When the tilting deck of an orchard vehicle is down, it lies on two posts, one on each chassis side. Design the post. The datum is the middle of its bolt row, on the chassis side's outer face.

- Chassis side: an upright 6 mm plate that ends 15 mm above the datum, with two M6 bolts 28 mm apart, fore and aft.
- Deck foot: its underside is 83 mm above the datum. It is 40 mm long, of which the middle 24 mm are flat, and reaches from 10 mm inside the plate's outer face to 20 mm outside it.
- Load: 2.7 kN downward, or 5.4 kN if one post takes it all.
- The post must be replaceable without welding.
- Outdoors, with grit between the faces.
- Number: 120 a year.

The post is a short column bolted to the side of a thin plate, so its thickness matters more than its width. I cut it from 12 mm S235. It fills most of the 20 mm that the deck's foot reaches outside the plate, and gives the foot a broad edge to land on.

The top is 24 mm long. Its rounded corners leave 16 mm flat, well within the foot's flat 24. There the worst load gives 5,400 / (16 × 12) = 28 MPa. The load acts 6 mm outside the plate's face, which bends the wide base at its bolt row. The two holes leave 42.8 mm of it there, or 42.8 × 12² / 6 = 1,027 mm³, so the bending stress is 5,400 × 6 / 1,027 = 32 MPa. Both are far below the 235 MPa at which the steel yields.

The base is 56 mm long, to hold both bolts with metal round them, and tapers above the chassis plate. The profile is laser-cut. The 6.6 mm holes are drilled, as they are much smaller than the plate is thick. Tumbling and zinc finish it.

The part in build123d (millimetres):

```python
"""Deck rest. From the datum, X runs fore and aft, Y up and Z outward."""

from build123d import *

CLEAR = {3: 3.2, 4: 4.5, 5: 5.5, 6: 6.6, 8: 9, 10: 11, 12: 13.5, 14: 15}  # clearance holes
POST_T = 12
POST_BOLT_Z = 301
POST_BOLTS = (-14, 14)
CROSS_SIDE = 40
HINGE_Z, DECK_UP = 310, 170  # the deck's hinge above the ground, and the level deck's top face above the hinge
DECK_T = 2
SLEEVE = 50
UNDER = -DECK_T - SLEEVE  # underside of the deck's frame, from its top face
SPLICE_T = 4


def outline(*corners):
    """A polygon; a corner (x, y, r) is rounded."""
    with BuildSketch() as shape:
        Polygon(*[c[:2] for c in corners], align=None)
        for x, y, r in (c for c in corners if len(c) == 3):
            fillet(shape.vertices().sort_by_distance((x, y, 0))[0], r)
    return shape.sketch


def holes(points, d):
    """Round holes in the sketch that is open."""
    with Locations(*points):
        Circle(d / 2, mode=Mode.SUBTRACT)


top = HINGE_Z + DECK_UP + UNDER - SPLICE_T - CROSS_SIDE - POST_BOLT_Z
with BuildPart() as rest:
    with BuildSketch():
        add(outline((-28, -15, 6), (28, -15, 6), (28, 18), (12, top, 5), (-12, top, 5), (-28, 18)))
        holes([(y, 0) for y in POST_BOLTS], CLEAR[6])
    extrude(amount=POST_T)

result = rest.part
```
